- Closes the bearing seat at the end of a robot's levelling rod and holds the bearings' preload.
- Datum: the flat, round face of a cast boss, 112 mm across, with a 68 mm bore and four M6 threads on a 92 mm circle.
- The outer ring of a taper roller bearing, 68 mm outside, lies 5 mm below the face. A shim ring of 0.5 mm lies on it, chosen in steps of 0.05 mm at assembly.
- The pin and the inner ring turn, and also end 5 mm below the face; they must not be touched.
- Axial push from the bearing: about 5 kN with the robot holding its full load.
- Grease is filled in with the cap in place, and the opening closed afterwards.
- Dust and splashes outside. 1,200 a year.

The preload path decides the shape. A ring on the cap's inner side, 4.5 mm high, reaches through the shim to the outer ring and to nothing else: inside 58 mm the cap is hollow, so pin and inner ring turn free. The ring is 67.6 mm outside, loose in the 68 mm bore, because the cap only has to press and not to centre.

The cap is turned from C45 bar, with the ring's side first so that its height and the flange's face come from one chucking. Painting leaves those fits bare. Casting would still need the same faces turned.

The flange is 110 mm across, just inside the boss, and 7 mm thick. Four M6 share the 5 kN, 1.25 kN each. An M6 thread through the middle lets the grease in, and a set screw closes it.

CAD program (CadQuery, mm):

```python
"""Rod cap."""

import cadquery as cq

SLIP = 0.05  # clearance of spigots, taken off the shaft
od, radius, screw, circle = 68, 56, 6, 46
CLEARANCE = 6.6
CAP_THICK = 7
ROD_SPIGOT = 5
SHIM = 0.5  # under each cap; picked in steps of 0.05 to set the bearings' preload

play = 4 * SLIP
recess, rim, reach = od / 2 - 5, od / 2 - play, ROD_SPIGOT - SHIM

# How far a cap and its shim reach in to press on the outer ring.
spigot = (
    cq.Workplane("XY")
    .circle(rim)
    .extrude(-reach)
    .faces("<Z")
    .edges()
    .chamfer(0.8)
    .faces("<Z")
    .workplane()
    .hole(2 * recess)
)

result = (
    cq.Workplane("XY")
    .circle(radius - 1)
    .extrude(CAP_THICK)
    .faces(">Z")
    .edges()
    .chamfer(1.5)
    .union(spigot)
    .faces(">Z")
    .workplane(origin=(0, 0, CAP_THICK))
    .hole(screw)
    .faces(">Z")
    .workplane(origin=(0, 0, CAP_THICK))
    .polarArray(circle, 45, 360, 4)
    .hole(CLEARANCE)
)
```
